We need the end wall of a floor-standing transformer case; it is also the frame and lifting point. Two per unit, 800 a year, indoors.

Datum: floor, middle of the outer face; minus is to the right, seen from outside.
- Front and rear covers lie on planes 375 mm apart. M6 screws, 21.75 mm in from the outer face, at heights 145, 390 and 635.
- Floor tray: M6 screws from outside into nuts in the tray's rim, same inset, height 86.
- Lid: rests at 811.5; M6 screws at ±133, height 792. Its skirt ends at 771.
- Internal rail: two M10 carriage bolts at ±144, height 205.
- Crane hook: 44 mm hole at height 743, 1,600 N upward; the two sides hang from a spreader bar.
- 1 in conduit: 35 mm hole at −38, height 136; spare entries at ±145.
- Weather shields: 5.5 mm pilot holes at ±165, height 704.
- Vent baffles: four M6 weld studs on the inner face, at ±74, heights 675 and 745.
- M12 floor anchors at ±140, 24 mm in.

All screws are driven from outside, with no access behind.

One sheet can be wall, leg and frame if its edges are folded. I use 2 mm DC01, punched on a turret and folded to a tray. The turret also shears the two spare entries part way through, as knockouts, which a laser cannot do.

The 43 mm upright flanges stiffen the wall, seat the covers and run down to the floor as legs. The bottom flange is the foot. Its 28 × 14 mm slots give an M12 anchor 8 mm of adjustment each way along the depth.

Above the lifting hole, 46.5 mm of sheet remains: 1,600 / (2 × 2 × 46.5) = 8.6 MPa in shear. The hole's top edge is at 765, so the lid can stay on during a lift.

Cover and lid screws get 8.7 mm holes for clinch nuts, since nobody can hold a nut behind them. The carriage bolts get 11 mm square holes, which stop them turning. Bends end 5 mm short of the box corners. The four baffle studs, not drawn here, are welded on before powder coating.

CAD program (CadQuery, mm):

```python
"""Side panel."""

import cadquery as cq

WIDTH, DEPTH, HEIGHT = 533, 381, 813  # over the lid
SKIN_T = 1.5  # lid and covers; every fold has an inside radius of its sheet's thickness
FRAME_T = 2  # sides and floor tray
LID_PLAY = 0.25
CASE_X, CASE_Y, CASE_TOP = WIDTH / 2 - SKIN_T - LID_PLAY, DEPTH / 2 - 2 * SKIN_T, HEIGHT - SKIN_T
RELIEF = 5  # bends stop this short of a box corner
FLANGE = 43  # upright flanges and feet of the sides
TOP_FLANGE = 16
ANCHOR_IN, ANCHOR_Y, ANCHOR_SLOT = 24, 140, (28, 14)  # floor slots for M12 anchors
LIFT_D, LIFT_Z = 44, 743
PILOT, SHIELD_HOLE_Y, SHIELD_HOLE_Z = 5.5, 165, 704  # pilot holes for weather shields
CONDUIT_D, CONDUIT_Y, CONDUIT_Z = 35, -38, 136  # 1 in trade size
KNOCKOUT_Y, KNOCKOUT_STEP = 145, 0.8
LID_SCREW_Y, LID_SCREW_Z = 133, 792
SCREW_X, COVER_SCREW_Z, SCREEN_SCREW_Z = 243, (145, 390, 635), 86
SCREW_HOLE = 8
RAIL_BOLT_Y, RAIL_BOLT_Z, SQUARE_HOLE = 144, 205, 11
CLINCH_HOLE = 8.7


def make_side_panel():
    """Origin on the floor in the middle of the outer face; the flanges point to +x."""
    lid_screws = [(s * LID_SCREW_Y, LID_SCREW_Z) for s in (-1, 1)]
    cover_screws = [(CASE_X - SCREW_X, z) for z in COVER_SCREW_Z]
    knockouts = [(s * KNOCKOUT_Y, CONDUIT_Z) for s in (-1, 1)]

    # wall with the upright flanges
    upright = (
        cq.Workplane("XY", origin=(0, 0, RELIEF))
        .box(FLANGE, 2 * CASE_Y, CASE_TOP - 2 * RELIEF, centered=(False, True, False))
        .edges("|Z and <X").fillet(2 * FRAME_T)
        .faces("|Z or >X").shell(-FRAME_T)
    )

    # wall with the foot and the shorter top flange
    crosswise = (
        cq.Workplane("XY")
        .box(FLANGE, 2 * (CASE_Y - RELIEF), CASE_TOP, centered=(False, True, False))
        .edges("|Y and <X").fillet(2 * FRAME_T)
        .faces("|Y or >X").shell(-FRAME_T)
        .cut(
            cq.Workplane("XY", origin=(TOP_FLANGE, 0, CASE_TOP / 2))
            .box(FLANGE, 2 * CASE_Y, CASE_TOP, centered=(False, True, False))
        )
    )

    # the flanges run down to the floor as legs
    legs = (
        cq.Workplane("XY")
        .pushPoints([((FLANGE + RELIEF) / 2, s * (CASE_Y - FRAME_T / 2)) for s in (-1, 1)])
        .rect(FLANGE - RELIEF, FRAME_T)
        .extrude(RELIEF)
    )
    panel = upright.union(crosswise).union(legs)

    # knockouts, sheared part way in
    panel = (
        panel.copyWorkplane(cq.Workplane("YZ", origin=(FRAME_T, 0, 0)))
        .pushPoints(knockouts).circle(CONDUIT_D / 2).extrude(KNOCKOUT_STEP)
        .copyWorkplane(cq.Workplane("YZ"))
        .pushPoints(knockouts).circle(CONDUIT_D / 2).cutBlind(KNOCKOUT_STEP)
    )

    # holes of the wall
    panel = (
        panel.copyWorkplane(cq.Workplane("YZ"))
        .pushPoints(lid_screws).circle(CLINCH_HOLE / 2)
        .pushPoints([(-SHIELD_HOLE_Y, SHIELD_HOLE_Z), (SHIELD_HOLE_Y, SHIELD_HOLE_Z)]).circle(PILOT / 2)
        .pushPoints([(0, LIFT_Z)]).circle(LIFT_D / 2)
        .pushPoints([(CONDUIT_Y, CONDUIT_Z)]).circle(CONDUIT_D / 2)
        .pushPoints([(-RAIL_BOLT_Y, RAIL_BOLT_Z), (RAIL_BOLT_Y, RAIL_BOLT_Z)]).rect(SQUARE_HOLE, SQUARE_HOLE)
        .cutBlind(FRAME_T)
    )

    # holes of both upright flanges
    panel = (
        panel.copyWorkplane(cq.Workplane("XZ"))
        .pushPoints(cover_screws).circle(CLINCH_HOLE / 2)
        .pushPoints([(CASE_X - SCREW_X, SCREEN_SCREW_Z)]).circle(SCREW_HOLE / 2)
        .cutThruAll()
    )

    # anchor slots
    return (
        panel.copyWorkplane(cq.Workplane("XY"))
        .pushPoints([(ANCHOR_IN, -ANCHOR_Y), (ANCHOR_IN, ANCHOR_Y)])
        .slot2D(*ANCHOR_SLOT, angle=90)
        .cutBlind(FRAME_T)
    )


result = make_side_panel()
```
